By pulling this lever, the user of an air conditioner lets stale room air escape outdoors; pushing it in shuts the port.

Datum: lever's middle line and underside; y outdoors from the cabinet's front edge, z up; mm.

- Port: two openings in the fan housing's rear wall, inner face at y 136, within x ±10 and z 9 to 27. Air pressure acts from the room side.
- Travel 15; the lever must click and stay at both ends, and not come out.
- Rear guide: a slot 15.6 x 4 through a wall at y 148 to 150.5, with a funnel ahead of it.
- Front slot: 17 wide, z -5.7 to 4.2. Above it, a fixed edge faces outdoors at y -17 and can serve as a stop.
- The grille's face is at y -42; fingers need about 20 of lever beyond it, even when shut.
- 50 N along the travel.
- Cold, damp air; 200,000 a year.

One moulding has to be handle, slide, damper and spring. Polycarbonate is tough and springy enough for all four.

The bar is 15 x 3.5 mm, to suit the guide, and 234.5 mm long. Its ribbed end droops 4.5 mm towards the fingers and stands 22 mm beyond the grille when shut.

A flap 25 mm wide and 29.5 mm high overlaps the port by 2.5 mm at the sides and top. It closes against the wall from the pressure side and is the inward stop. A lug on the bar meets the front edge as the outward stop.

A 34 mm slit frees a prong 3 mm wide at the tail. Its two bumps, 1.0 and 1.4 mm high, click through the guide at the ends of travel. The nearer bump bends it 0.7 mm over 15 mm: a strain of 3 x 0.7 x 3 / (2 x 15²) = 1.4%. A barb behind the guide keeps the lever in.

The part in CadQuery (millimetres):

```python
"""Vent lever. Pulled out, with the vent open. z = 0 is the bar's underside."""

import cadquery as cq

WALL = 2.5
RIB_DRAFT = 0.6
OUTLET_WAIST = -17
LEVER_W = 15
LEVER_Z = 237
LEVER_T = 3.5
LEVER_TIP = -79
LEVER_DROOP = 4.5
LEVER_TRAVEL = 15
VENT_W, VENT_Z = 20, (246, 264)  # port from the scroll that blows stale air outdoors
GUIDE_L = 12
PRONG_W = 3
PRONG_SLIT = 2.5
DETENT_SHUT, DETENT_OPEN, TAIL_BARB = 1, 1.4, 1.4  # heights on the tail's prong
SCROLL_Y = 136
LEVER_KNEE, FLAP_Y, GUIDE_Y = -38, SCROLL_Y - LEVER_TRAVEL, SCROLL_Y + GUIDE_L
LEVER_END, PRONG_X = GUIDE_Y + WALL + 5, LEVER_W / 2 - PRONG_W

tab = cq.Plane(origin=(0, LEVER_KNEE, LEVER_T), xDir=(1, 0, 0), normal=(0, -LEVER_DROOP, LEVER_KNEE - LEVER_TIP))
lever = (
    cq.Workplane("YZ")
    .polyline([(LEVER_TIP, -LEVER_DROOP), (LEVER_KNEE, 0), (LEVER_END - 3, 0), (LEVER_END, 1), (LEVER_END, LEVER_T),
               (LEVER_KNEE, LEVER_T), (LEVER_TIP, LEVER_T - LEVER_DROOP)])
    .close()
    .extrude(LEVER_W / 2, both=True)
    .edges("|Z").edges("<Y").fillet(LEVER_W / 2 - 1)
)

# a detent for each setting and a barb, on the side of a springy prong
edge, front, rear = LEVER_W / 2, GUIDE_Y + 0.5, GUIDE_Y + WALL - LEVER_TRAVEL - 0.5
detents = (
    cq.Workplane("XY")
    .polyline([(edge, rear), (edge + DETENT_SHUT, rear + 1.7), (edge, rear + 5.5)]).close()
    .polyline([(edge, front - 6.5), (edge + DETENT_OPEN, front - 2.4), (edge, front)]).close()
    .polyline([(edge, LEVER_END - 4.7), (edge + TAIL_BARB, LEVER_END - 4.2), (edge, LEVER_END - 1)]).close()
    .extrude(LEVER_T)
)
slit = (
    cq.Workplane("XY")
    .center(PRONG_X - PRONG_SLIT / 2, LEVER_END)
    .slot2D(2 * (LEVER_END - FLAP_Y - 0.5), PRONG_SLIT, 90)
    .extrude(LEVER_T)
)
lever = lever.union(detents).cut(slit)

# grip ribs
ribs = cq.Workplane(tab).center(0, -18).rarray(4, 1, 3, 1).slot2D(32, 1.6, 90).extrude(0.6, taper=15)

# stop lug
lug = (
    cq.Workplane("XY", origin=(0, OUTLET_WAIST + 1.25, LEVER_T))
    .rect(8, 2.5)
    .extrude(6, taper=RIB_DRAFT)
)

# flap
flap = (
    cq.Workplane("XY", origin=(0, FLAP_Y - 1.4, 0))
    .rect(VENT_W + 5, 2.8)
    .extrude(VENT_Z[1] + 2.5 - LEVER_Z, taper=RIB_DRAFT)
)

result = lever.union(ribs).union(lug).union(flap)
```
